Design the link between two drives in a humanoid's right hip. The origin is the centre of the pitch drive's output face, with X forward, Y inboard (the robot's left) and Z up.

The pitch output has a 50 mm pilot, six M5 threads on a 34 mm circle at 30°, 90° and so on from X, and three 4 mm dowels on that circle at 0°, 120° and 240°, standing 2 mm proud. It gives up to 126 N m.

The roll drive's axis runs fore and aft at Y -47.5, Z -20. Its barrel is 84 mm across and 62 mm long overall, with its output face at X 32.5. Its front shoulder is at X 23, with a 69 mm nose and six M4 threads on a 77.5 mm circle, one straight outboard. It gives up to 72 N m.

The leg's fork swings past at X 31 in front and X -31 behind. A light cap screws down on top at X ±13, Y -16, Z 28. 200 a year.

The roll drive's barrel passes only 5.5 mm from the pitch output's face, and that decides the shape. I mill a block of 7075 with a round cradle, 84.4 mm across, cut into its outboard side, so the barrel nests against the pitch flange.

The six M5 screws go in through the empty cradle. I leave 2.5 mm under their heads, so that 2.75 mm button heads end just below the barrel. The drive then covers them. Three dowel holes take the torque: 126 / (3 × 0.017) = 2.5 kN each, about 310 MPa on 2 mm of engagement, which is why the alloy is 7075.

In front the block runs out into a ring 5 mm thick with a 69 mm bore. The roll drive slides in from behind and is screwed from the front. The bracket spans X -29 to 28, which leaves the fork 2 mm behind and 3 mm in front. Two M3 threads on top hold the cap.

CAD program (build123d, mm):

```python
"""Right hip bracket. It is drawn as the left one, with Y outboard, and mirrored at the end, so in the result outboard is -Y."""

import math
from types import SimpleNamespace as Sizes
from build123d import *

HIP_DROP = 20
HIP_Y = 106
PITCH = {2.5: 0.45, 3: 0.5, 4: 0.7, 5: 0.8}
CORE = {2.5: 2.05, 3: 2.5, 4: 3.3, 5: 4.2}
CLEAR = {2.5: 2.9, 3: 3.4, 4: 4.5, 5: 5.5}
SEAT = {2.5: 5.2, 3: 6.4, 4: 8.2, 5: 10}  # counterbores
LEAD_IN = 0.3
BARREL_GAP = 0.2  # round an actuator in its cradle
LEG = dict(drive="Leg", core="Leg", length=58, shoulder=9.5, plate=5, screw=4, clock=0, nose=69, bearing=(50, 66, 8), grip=0.04, out_circle=34, out_screw=5, dowel=4, tie=(4, 38, 6.5), recess=(24, 5),
           gear_top=12.5, gear_end=27, teeth=(72, 18, 18), shaft=10, shaft_end=10, flat=1.2, shaft_way=4.6, lug_face=19, lug_slot=6.6, rotor_bearing=(10, 19, 5), floor=2, idler=(15, 24, 5),
           lid_screw=3, lid_seat=3.2, socket=16, lead=1.5, stop_pin=(6, 16), track=Sizes(d=28, thick=3, back=0.5, chip=15))
MEDIUM = Sizes(**LEG, lead_radius=23, name="Medium", gears="Medium", board="Medium", d=84, bore=71, ring=67, circle=77.5, stator=(62, 34, 10), slots=24, poles=28, module=0.8, torque=(0.8, 2.4))
ROLL = Sizes(**{**vars(MEDIUM), "name": "Roll", "core": "Roll", "length": 62, "floor": 3, "idler": (25, 37, 7), "lid_seat": 4.2, "stator": (62, 34, 16), "torque": (1.55, 3.2)})
LARGE = Sizes(**LEG | {"clock": 30}, lead_radius=26, name="Large", gears="Large", board="Large", d=98, bore=85, ring=81, circle=91.5, stator=(76, 42, 13), slots=36, poles=42, module=1, torque=(1.8, 5.6))
PILOT_DEPTH = 1.5
IDLER_STEP = (2.5, 1)
IDLER_FLOAT = 0.5
HIP_OUT = LARGE.length + 0.5  # the two hip-pitch actuators lie back to back
HIP_CRADLE = Sizes(back=-29, top=28, low=-28, side=26, grip=2.5, screw=(13, 16))
CAP_SKIRT = 2
X, Y, Z = Vector(1, 0, 0), Vector(0, 1, 0), Vector(0, 0, 1)
CUT = Mode.SUBTRACT
DOWN = (Align.CENTER, Align.CENTER, Align.MAX)
FAR = 400


def frame(origin, z, x=None, y=None, side=1):
    """A place by its origin and axes; side -1 gives its counterpart on the right."""
    flip = lambda v: Vector(Vector(v).X, side * Vector(v).Y, Vector(v).Z)
    x = flip(y).cross(flip(z)) if y is not None else x if x is None else flip(x)
    return Plane(flip(origin), x_dir=x, z_dir=flip(z)).location


def ring_of(circle, angles, z=0):
    return [Rot(0, 0, a) * Pos(circle / 2, 0, z) for a in angles]


def on(place, places):
    return [place * p for p in places]


def lifted(places, by):
    return [p * Pos(0, 0, by) for p in places]


def front_screws(a, z):
    return ring_of(a.circle, range(a.clock, 360, 60), z)


def out_screws(a, z):
    return ring_of(a.out_circle, range(30, 360, 60), z)


def dowels(a, z):
    return ring_of(a.out_circle, range(0, 360, 120), z)


def fork_half(a):
    """Half the room between a fork's arms."""
    return (a.length + IDLER_STEP[1] + IDLER_FLOAT - PILOT_DEPTH) / 2


def fork_out(a):
    return fork_half(a) + PILOT_DEPTH


def ring_radius(a):
    return a.circle / 2 + a.screw + 1.75


def hole(places, d, depth, mode=CUT):
    """Down from each place."""
    with Locations(*places):
        Cylinder(d / 2, depth, align=DOWN, mode=mode)


def tapped(places, m, depth):
    hole(places, m, depth)
    hole(places, CORE[m], depth + 2 * PITCH[m])


def screw_holes(places, m, grip, sunk=0):
    """Clearance holes under the screws' heads, and counterbores above."""
    hole(places, CLEAR[m], grip)
    if sunk:
        hole(lifted(places, sunk), SEAT[m], sunk)


def seat(place, d, depth):
    """A bore with its lead-in."""
    hole([place], d, depth)
    with Locations(place):
        Cone(d / 2, d / 2 + LEAD_IN, LEAD_IN, align=DOWN, mode=CUT)


def output_seat(a, place, grip, sunk=0):
    """Pilot, screw holes and dowel holes for an actuator's flange, whose face lies at place."""
    seat(place * Pos(0, 0, -PILOT_DEPTH) * Rot(180, 0, 0), a.bearing[0], PILOT_DEPTH)
    screw_holes(on(place, out_screws(a, grip)), a.out_screw, grip, sunk)
    hole(on(place, dowels(a, grip + sunk)), a.dowel + 0.1, grip + sunk)


def nose_seat(a, place):
    """Pilot bore and screw holes of a plate that takes an actuator by its front."""
    seat(place * Pos(0, 0, -a.shoulder) * Rot(180, 0, 0), a.nose, a.plate)
    screw_holes(on(place, front_screws(a, a.plate - a.shoulder)), a.screw, a.plate)


def cradle(a, place):
    """Room for the actuator's barrel."""
    hole([place * Pos(0, 0, -a.shoulder)], a.d + 2 * BARREL_GAP, a.length)


def outline(*circles):
    """The face inside a band laid anticlockwise round circles (x, y, radius); a negative radius is a hollow corner."""
    runs = []
    for (x0, y0, r0), (x1, y1, r1) in zip(circles, circles[1:] + circles[:1]):
        way = Vector(x1 - x0, y1 - y0)
        out = way.normalized().rotate(Axis.Z, -math.degrees(math.acos((r0 - r1) / way.length)))
        runs.append((Vector(x0, y0) + out * r0, Vector(x1, y1) + out * r1))
    edges = []
    for (start, end), (following, _) in zip(runs, runs[1:] + runs[:1]):
        edges.append(Edge.make_line(start, end))
        if (following - end).length > 1e-6:
            edges.append(Edge.make_tangent_arc(end, end - start, following))
    return Face(Wire(edges))


def block(x0, x1, y0, y1, z0, z1, mode=Mode.ADD):
    with Locations((min(x0, x1), min(y0, y1), min(z0, z1))):
        Box(abs(x1 - x0), abs(y1 - y0), abs(z1 - z0), align=Align.MIN, mode=mode)


def pad(plane, face, amount, mode=Mode.ADD, taper=0):
    """Sketches the face on the plane and extrudes it."""
    with BuildSketch(plane) as sketch:
        add(face)
    extrude(sketch.sketch, abs(amount), dir=plane.z_dir * math.copysign(1, amount), taper=taper, mode=mode)


ROLL_Y = HIP_Y - HIP_OUT
hip_flange = lambda side=1: frame((0, 0, 0), Y, X, side=side)
roll_unit = lambda side=1: frame((fork_out(ROLL), ROLL_Y, -HIP_DROP), X, y=Z, side=side)
hip_cap_screws = lambda side=1: [frame((k * HIP_CRADLE.screw[0], HIP_CRADLE.screw[1], HIP_CRADLE.top + CAP_SKIRT), Z, side=side) for k in (1, -1)]


def make_left_hip_bracket():
    c, ring = HIP_CRADLE, fork_out(ROLL) - ROLL.shoulder
    with BuildPart() as part:
        pad(Plane.YZ.offset(c.back), outline((-PILOT_DEPTH, c.low, 0), (ROLL_Y, -HIP_DROP, ring_radius(ROLL)), (c.side, c.top, 0), (-PILOT_DEPTH, c.top, 0)), ring + ROLL.plate - c.back)
        block(-FAR, ring, c.side, FAR, -FAR, FAR, CUT)
        cradle(ROLL, roll_unit())
        nose_seat(ROLL, roll_unit())
        output_seat(LARGE, hip_flange(), c.grip, c.side - c.grip)
        tapped(lifted(hip_cap_screws(), -CAP_SKIRT), 3, 5)
    return part.part


piece = make_left_hip_bracket()

with BuildPart() as part:
    add(mirror(piece, Plane.XZ, mode=Mode.PRIVATE))

result = part.part
```
